Fingers work beside the knife of a hand-worked film-laying machine. Between cuts the knife parks at either end of a cross bar, and must be shielded there from the front and from the bar's end. The two ends are mirror images. Measure from the bar's end face, its front face and the knife rail's mid-height.

- The bar is 12 mm thick. Its end has two M4 threads, 6 mm behind the front face, 10.5 mm above and below mid-height.
- The parked holder lies 13 to 47 mm inboard and reaches 21 mm forward, its screw heads 22.7 mm.
- The blade's point is 52 mm down, or 58 mm if pressed. The pressed knob's underside is 30 mm up.
- An upright stands 14 mm behind the front face, and a rail carriage lies at least 76 mm down.
- A hand may push it with 30 N.
- No copper or zinc near the cells.
- We need 120 a year.

Two sides need cover, the front and the bar's end, so the guard is a plain angle. It is laser cut from 2 mm stainless 304, bent, and tumbled to take the burrs off where fingers work.

The 38 mm leg lies on the bar's end, flush with its back and 2 mm short of the upright. That puts the front panel 3 mm clear of the holder. The panel reaches 50 mm inboard, 3 mm past the holder.

The guard is 80 mm high, from 20 mm above mid-height to 60 mm below. Even a pressed blade's point stays 2 mm inside, and the knob keeps 10 mm of room above.

There are four 4.5 mm holes, though each end uses only two. Turned over, the same piece fits the other end. With 30 N on the panel's free edge, the section through the holes sees 30 × 51 / 41 = 37 MPa if the whole width shares it.

It stays open below, and inboard, where the knife leaves.

CAD program (FreeCAD, mm):

```python
"""Guard.

The origin is the bend's outer corner at half height: 26 mm ahead of the bar's front face,
2 mm outside its end face and 20 mm below the knife rail's mid-height. x runs back and y inboard.
z is up at the bar's right end, seen from the front, and down at the left, where the piece is turned over.
"""

import math

import FreeCAD as App
import Part
from FreeCAD import Vector

CLEAR = {2: 2.4, 3: 3.4, 4: 4.5, 5: 5.5, 6: 6.6}
BAR_T = 12
GUARD_H, GUARD_END, GUARD_SIDE, GUARD_T, GUARD_R, GUARD_DROP, GUARD_SPAN = 80, 38, 52, 2, 2, 20, 21
SIDES = (-1, 1)
GUARD_HOLES = [s * GUARD_DROP + e * GUARD_SPAN / 2 for s in SIDES for e in SIDES]  # one pair for each end of the bar


def angle(x_leg, y_leg, t, width, radius):
    """A bent L about its outer corner, with an inside radius."""
    z = -width / 2
    c = t + radius  # both bends turn about (c, c)

    def bend(r, start, end):
        mid = c - r * math.sqrt(0.5)
        return Part.Arc(start, Vector(mid, mid, z), end).toShape()

    outer_x, outer_y = Vector(c, 0, z), Vector(0, c, z)
    inner_x, inner_y = Vector(c, t, z), Vector(t, c, z)
    x_end = [outer_x, Vector(x_leg, 0, z), Vector(x_leg, t, z), inner_x]
    y_end = [inner_y, Vector(t, y_leg, z), Vector(0, y_leg, z), outer_y]
    plan = Part.Wire(
        Part.makePolygon(x_end).Edges
        + [bend(radius, inner_x, inner_y)]
        + Part.makePolygon(y_end).Edges
        + [bend(radius + t, outer_y, outer_x)]
    )
    return Part.Face(plan).extrude(Vector(0, 0, width))


guard = angle(GUARD_END, GUARD_SIDE, GUARD_T, GUARD_H, GUARD_R)
holes = [
    Part.makeCylinder(CLEAR[4] / 2, GUARD_T + 2, Vector(GUARD_END - BAR_T / 2, -1, z), Vector(0, 1, 0))
    for z in GUARD_HOLES
]
guard = guard.cut(holes)

result = guard
Part.show(result)
```
